- Hangs under a mower deck, closes the belts in and carries both blade spindles.
- Datum: engine axis, deck underside; x rearward, y right.
- M8 deck nuts: x −173 and 289, y 0 and ±245.
- Belt planes: 15, 31 and 47 mm down.
- Spindle housings: (−75, −195) and (75, 195), top faces 67 mm down, four M8 on 88 mm. Their 52 mm upper bearings end flush and need holding in.
- Belt idlers: M12 pivot at (13, −203), 10 mm stop pin at (35.7, −188.3); the second set half a turn on.
- Belts change from below, round a 112 mm pulley on the datum. The lid has M8 bolts at (±127, ±32).
- Deck walls: x −360 and 300.
- Load: a lost blade shakes its spindle with 2.1 kN, 83 mm below the housing's top.
- Wet grass. 300 a year.

One sheet of 3 mm S235 is laser-cut and folded into a tray 426 × 550 mm and 67 mm deep. Two walls end in 28 mm feet for the six deck bolts, and two plain walls close the ends. The folds stiffen the floor, which takes 2.1 kN × 83 mm = 174 N m of tilting from a damaged cutter. Ribs, made as separate pieces, are welded below the floor to stiffen it further.

The laser cuts all holes in one setting, so the spindles and idlers keep their places to the belts. Each spindle hole is 46 mm, and its rim overlaps the 52 mm bearing by 3 mm and holds it in.

The hand hole, 220 × 132 mm, leaves 10 mm beside the pulley at its narrowest for a belt to pass. Four 10.5 mm holes round it take M8 weld nuts for the lid.

The part in CadQuery (millimetres):

```python
"""Belt tray. Closes the belts in from below, and carries the spindles and idlers.

The origin lies 175 mm behind the engine axis and 67 mm below the deck's underside, on the underside of the tray's floor; z points up.
"""

import math
import cadquery as cq

SIDES = (-1, 1)  # left, right


def sin(a): return math.sin(math.radians(a))


def cos(a): return math.cos(math.radians(a))


SPINDLE_BEARING = (25, 52, 15, 33.6)
DECK_Z = 255
DECK_T = 3
UNDER_DECK = DECK_Z - DECK_T
CRANK_AT = (-175, 0)
SPINDLES = [(CRANK_AT[0] + s * 75, s * 195) for s in SIDES]
IDLER_PIVOT = (13, -203)
IDLER_BAR = 24
IDLER_BACK = 18
IDLER_PIN_D = 10
IDLER_PIN_R = 27
TRAY_X, TRAY_Y, TRAY_Z, TRAY_FOOT = (-330, 96), 275, 185, 28
TRAY_BOLTS = [(x, y) for x in (TRAY_X[0] - 18, TRAY_X[1] + 18) for y in (-245, 0, 245)]
WELD_NUT_HOLE = 10.5  # DIN 929 M8
HAND_HOLE = (220, 132)
TRAY_COVER_BOLTS = [(sx * 127, sy * 32) for sx in SIDES for sy in SIDES]
HOUSING_PCD = 88


def ring(d, count, start=45):
    return [(d / 2 * cos(start + k * 360 / count), d / 2 * sin(start + k * 360 / count)) for k in range(count)]


def round_bar(d, height, at):
    return cq.Workplane("XY").pushPoints(at).circle(d / 2).extrude(height)


def hat(length, width, height, foot, t):
    """A folded tray, floor on z = 0, with two walls across x that end in feet, and two plain end walls."""
    a, b = length / 2, width / 2
    walls = (
        cq.Workplane("XZ", origin=(0, b - 2 * t, 0))
        .polyline([
            (-a - foot, height - t), (-a, height - t), (-a, 0), (a, 0), (a, height - t), (a + foot, height - t),
            (a + foot, height), (a - t, height), (a - t, t), (-a + t, t), (-a + t, height), (-a - foot, height),
        ])
        .close()
        .extrude(2 * (b - 2 * t))
    )
    # bends of inside radius t
    walls = (
        walls.edges("|Y")
        .filter(lambda e: abs(e.Center().x) < a + t and t / 2 < e.Center().z < height - t / 2)
        .fillet(t)
    )
    walls = (
        walls.edges("|Y")
        .filter(lambda e: abs(e.Center().x) < a + t and not t / 2 < e.Center().z < height - t / 2)
        .fillet(2 * t)
    )
    ends = (
        cq.Workplane("YZ", origin=(-a + 3 * t, 0, 0))
        .polyline([
            (-b, height - t), (-b, 0), (b, 0), (b, height - t),
            (b - t, height - t), (b - t, t), (-b + t, t), (-b + t, height - t),
        ])
        .close()
        .extrude(2 * (a - 3 * t))
    )
    ends = ends.edges("|X").filter(lambda e: t / 2 < e.Center().z < height / 2).fillet(t)
    ends = ends.edges("|X and <Z").fillet(2 * t)
    return walls.union(ends)


def around(centre, offsets):
    return [(centre[0] + x, centre[1] + y) for x, y in offsets]


HOUSING_BOLTS = [at for centre in SPINDLES for at in around(centre, ring(HOUSING_PCD, 4))]
HAND_HOLE_BOLTS = around(CRANK_AT, TRAY_COVER_BOLTS)
IDLER_PIVOT_AT = around(CRANK_AT, [(s * IDLER_PIVOT[0], s * IDLER_PIVOT[1]) for s in SIDES])
IDLER_PIN_TURN = 90 - IDLER_BACK - math.degrees(math.asin((IDLER_BAR + IDLER_PIN_D) / 2 / IDLER_PIN_R))
IDLER_PIN_AT = ring(2 * IDLER_PIN_R, 1, IDLER_PIN_TURN)[0]
IDLER_PINS = [(x + s * IDLER_PIN_AT[0], y + s * IDLER_PIN_AT[1]) for s, (x, y) in zip(SIDES, IDLER_PIVOT_AT)]
IDLER_HOLE = 12.1

hand_hole = (
    cq.Workplane("XY")
    .center(*CRANK_AT)
    .rect(*HAND_HOLE)
    .extrude(DECK_T)
    .edges("|Z")
    .fillet(30)
)

result = (
    hat(TRAY_X[1] - TRAY_X[0], 2 * TRAY_Y, UNDER_DECK - TRAY_Z, TRAY_FOOT, DECK_T)
    .translate((sum(TRAY_X) / 2, 0, 0))
    .cut(round_bar(SPINDLE_BEARING[1] - 6, DECK_T, SPINDLES))  # its rim keeps the upper bearing in
    .cut(round_bar(9, DECK_Z, TRAY_BOLTS + HOUSING_BOLTS))
    .cut(round_bar(WELD_NUT_HOLE, DECK_T, HAND_HOLE_BOLTS))
    .cut(round_bar(IDLER_HOLE + 0.4, DECK_T, IDLER_PIVOT_AT))
    .cut(round_bar(IDLER_PIN_D + 0.5, DECK_T, IDLER_PINS))
    .cut(hand_hole)
)
```
